In a wafer lock for a car door, this sliding plate blocks the plug until a key cut to the shallowest depth centres it. It runs in a greased slot, 0.9 by 5.7 mm, across a 12 mm plug (11.95 mm at the rear) that turns in a bore of 12.09 mm at its narrowest. The key is 2.5 mm thick, and its edges lie 3.3 mm either side of the plug's axis. A 1.5 mm spring, its centre 3.65 mm to one side of the slot's midline, pushes along the slot with about 0.8 N from a seat 3 mm before the axis and needs 4.7 mm of length when the key is in; with no key the plate must move on by 1.1 mm, until it meets a lip 4.0 mm past the axis. 100,000 locks are made a year, each with its own code.

A flat plate with one window does the whole job, so it is stamped from 0.8 mm brass C260 strip, which leaves 0.1 mm of play in the slot.

The window's edge on the spring's seat side lies 3.3 mm from the axis. When it rests on the key, the plate is centred, and its 11.95 mm rounded ends clear the bore. The window is 6.8 mm long, 0.2 mm more than the key's width, and 2.9 mm high, 0.4 mm more than its thickness. At 5.6 mm wide, the plate keeps 1.35 mm beside the window.

A spur to one side, 4.5 mm from the midline, takes the spring. Its near face is 1.7 mm past the axis, which gives the spring its 4.7 mm. It is 1.2 mm wide, so its far face is at 2.9 mm and meets the lip after 1.1 mm. Corners are rounded by 0.1 mm.

The part in CadQuery (millimetres):

```python
"""Wafer 1. The window's -x edge rests on the key; the spring pushes on the spur."""

import math

import cadquery as cq

BLADE_T = 2.5
CUT_TOP = 3.3
CUT_STEP = 0.5
WAFER_T = 0.8
WAFER_W = 5.6
WAFER_D = 11.95
WAFER_CORNER = 0.1
WINDOW = (2 * CUT_TOP + 0.2, BLADE_T + 0.4, 0.15)
SPUR_X, SPUR_W, SPUR_TOP = 1.7, 1.2, 4.5


def cut_height(cut):
    return CUT_TOP - (cut - 1) * CUT_STEP


cut = 1

radius = WAFER_D / 2
half_w = WAFER_W / 2
corner_x = math.sqrt(radius**2 - half_w**2)

plate = (
    cq.Workplane("XY", origin=(0, 0, -WAFER_T / 2))
    .moveTo(-corner_x, -half_w)
    .lineTo(corner_x, -half_w)
    .threePointArc((radius, 0), (corner_x, half_w))
    .lineTo(SPUR_X + SPUR_W, half_w)
    .lineTo(SPUR_X + SPUR_W, SPUR_TOP)
    .lineTo(SPUR_X, SPUR_TOP)
    .lineTo(SPUR_X, half_w)
    .lineTo(-corner_x, half_w)
    .threePointArc((-radius, 0), (-corner_x, -half_w))
    .close()
    .extrude(WAFER_T)
    .edges("|Z")
    .fillet(WAFER_CORNER)
)

window_l, window_w, window_r = WINDOW
window = (
    cq.Workplane("XY")
    .box(window_l, window_w, 2 * WAFER_T, centered=(False, True, True))
    .edges("|Z")
    .fillet(window_r)
    .translate((-cut_height(cut), 0, 0))
)

result = plate.cut(window)
```
